The top of a sack gripper's hood is 3 mm sheet, too thin for the air cylinder that is screwed onto it. This part stiffens it from inside.

- Inside, the hood's flat top is 210 mm wide between two folds and 312 mm long.
- The cylinder stands outside on the middle of the flat. Its 45 mm collar comes through, and four M8 screws on a 56.5 mm square go up from inside into threads 16 mm deep.
- The cylinder pushes or pulls with up to 1.9 kN. The folds carry that away.
- The links under the hood come to about 30 mm below the flat.
- 200 a year.

From the screws to a fold is about 80 mm, so half the force bends the flat with 0.94 kN × 80 mm = 75 N m. Two 9 mm screw holes side by side leave 82 mm of a 100 mm strip. There the 3 mm sheet alone would see about 610 MPa, more than S355 bears.

A plate 6 mm thick and 100 mm wide takes nearly 90 % of that moment, at some 135 MPa between the holes. It has to reach from fold to fold to do so: at 200 mm it leaves 5 mm on each side for the weld. Along the hood 100 mm is enough to surround the screws. Beside the bore that leaves 54.5 mm, which would see some 205 MPa even if the cylinder's cap took none of the moment; S355 bears that.

Plate and sheet together are 9 mm thick, so M8 × 20 screws reach 11 mm into the cylinder.

It is laser-cut with the hood's own hole pattern, a 45.5 mm bore and four 9 mm holes, so the two line up for welding on a 45 mm plug, with an 8.8 mm pin through one screw hole to keep them from turning. The cylinder goes on afterwards, since the heat would spoil its seals. The corners are rounded to 6 mm.

CAD program (build123d, mm):

```python
"""Hood doubler."""

from build123d import *

G38 = (16.66, 1.337, 8)
GRIP_CYLINDER = (63, 75, 30, 56.5, 8, 20, 16, 32, 45, 27, G38)
DOUBLER_L, DOUBLER_W, DOUBLER_T, MOUNT_HOLE_D, MOUNT_BORE = 200, 100, 6, 9, 45.5


def mount_holes():
    """For the grip cylinder's front face (ISO 15552, 63)."""
    with BuildSketch() as holes:
        Circle(MOUNT_BORE / 2)
        with GridLocations(GRIP_CYLINDER[3], GRIP_CYLINDER[3], 2, 2):
            Circle(MOUNT_HOLE_D / 2)
    return holes.sketch


with BuildPart() as plate:
    with BuildSketch():
        RectangleRounded(DOUBLER_L, DOUBLER_W, 6)
        add(mount_holes(), mode=Mode.SUBTRACT)
    extrude(amount=DOUBLER_T)

result = plate.part
```
